We need a rod that keeps a robot's wrist level. It links two studs whose axes are parallel and 1,025 mm apart, and it must be light, since it swings with the arm.

Take the rod's middle plane as datum. The first stud stands on a face 25 mm to one side of it, the second on a face 25 mm to the other side, so they point opposite ways. On each stud a double-row ball bearing, 25 x 52 x 20.6 mm, begins 7 mm from the face. Behind it come a nut, 38 mm across, and the stud's end, 37 mm from the face. A plastic cap with a snap bead is to close each outer side. The load is 11 kN, pushing and pulling. The halls are dusty and hosed down. 600 a year.

The load is nearly pure push and pull, so aluminium will do. It is sand cast in A356 and weighs about 4.5 kg; iron would weigh well over twice that.

The body is 44 by 36 mm, about 1,440 mm² with its rounded edges. 11 kN gives 8 MPa, and about 11 more in bending, as the bearings' middles lie 8 mm to either side of the rod's. Buckling over 1,025 mm would take about 90 kN, so there is ample reserve for a push.

Each eye is 82 mm across and 46 mm wide, which leaves 2 mm to the stud's face. A 5 mm shoulder on that side and a circlip on the other hold the bearing. The two seats open to opposite sides, as the studs do, and each has a groove for the cap's bead.

A reamed 6 mm hole beside each eye locates and clamps the rod while both sides are milled, so the two bores stay parallel.

The part in CadQuery (millimetres):

```python
"""Upper rod."""

import math
import cadquery as cq

UPPER_ARM = 1025
DRAFT = 1.5
LEAD_IN = 0.8
SEAT_PRESS = 0.03  # the seats of outer rings are bored P7
EYE_R = 41
ROD_W = 46
UPPER_ROD_HALF, ROD_FIXTURE_X, ROD_FIXTURE_D = 18, 56, 6
ROD_BEARING = (25, 52, 20.6)  # 3205-2RS/C3, whose greater play allows for the tight seat
CIRCLIPS = {52: (55, 2.15, 2), 47: (49.5, 1.85, 1.75)}  # DIN 472: groove, its width, and the clip's
ROD_SHOULDER = 5
CAP_NECK = 2.4

ORIGIN = (0, 0)
TIP = (UPPER_ARM, 0)


def upper_rod_casting():
    # the flanks leave the eyes at a tangent and bend into the straight shank
    eye, bend_x, bend_y, bend_r = EYE_R - 2, 85, 22, 150
    way = math.asin(eye / math.hypot(bend_x, bend_y)) - math.atan2(bend_y, bend_x)
    reach = bend_r * math.tan(way / 2)
    ax, ay = eye * math.sin(way), eye * math.cos(way)
    bx, by = bend_x - reach * math.cos(way), bend_y + reach * math.sin(way)
    cx, cy = bend_x + reach, bend_y

    half = (
        cq.Workplane("XY")
        .moveTo(ax, -ay)
        .lineTo(bx, -by)
        .tangentArcPoint((cx, -cy), relative=False)
        .lineTo(UPPER_ARM - cx, -cy)
        .tangentArcPoint((UPPER_ARM - bx, -by), relative=False)
        .lineTo(UPPER_ARM - ax, -ay)
        .threePointArc((UPPER_ARM + eye, 0), (UPPER_ARM - ax, ay))
        .lineTo(UPPER_ARM - bx, by)
        .tangentArcPoint((UPPER_ARM - cx, cy), relative=False)
        .lineTo(cx, cy)
        .tangentArcPoint((bx, by), relative=False)
        .lineTo(ax, ay)
        .threePointArc((-eye, 0), (ax, -ay))
        .close()
        .extrude(UPPER_ROD_HALF, taper=DRAFT)
        .faces(">Z")
        .edges()
        .fillet(12)
    )
    for at in (ORIGIN, TIP):
        half = half.union(cq.Workplane("XY").center(*at).circle(EYE_R).extrude(ROD_W / 2, taper=DRAFT))
    return half.union(half.mirror("XY"))


def eye_seat():
    """The seat of a bearing, which a circlip keeps against its shoulder."""
    _, outside, wide = ROD_BEARING
    groove, groove_w, _ = CIRCLIPS[outside]
    top = ROD_W / 2
    floor = ROD_SHOULDER - top
    shoulder = (outside - 7) / 2
    r = (outside - SEAT_PRESS) / 2
    clip = floor + wide
    bead_r, bead = (outside + 1.6) / 2, top - CAP_NECK  # groove for the cap's bead
    return (
        cq.Workplane("XZ")
        .polyline([
            (0, -top - 1), (shoulder, -top - 1), (shoulder, floor), (r, floor),
            (r, clip), (groove / 2, clip), (groove / 2, clip + groove_w), (r, clip + groove_w),
            (r, bead - 2.15), (bead_r, bead - 2.15), (bead_r, bead), (r, bead),
            (r, top - LEAD_IN), (r + LEAD_IN + 0.2, top + 0.2), (0, top + 0.2),
        ])
        .close()
        .revolve(360, (0, 0, 0), (0, 1, 0))
    )


fixture_holes = (
    cq.Workplane("XY")
    .pushPoints([(ROD_FIXTURE_X, 0), (UPPER_ARM - ROD_FIXTURE_X, 0)])
    .circle(ROD_FIXTURE_D / 2)
    .extrude(UPPER_ROD_HALF + 1, both=True)
)

result = (
    upper_rod_casting()
    .cut(eye_seat().mirror("XY"))
    .cut(eye_seat().translate((UPPER_ARM, 0, 0)))
    .cut(fixture_holes)
)
```
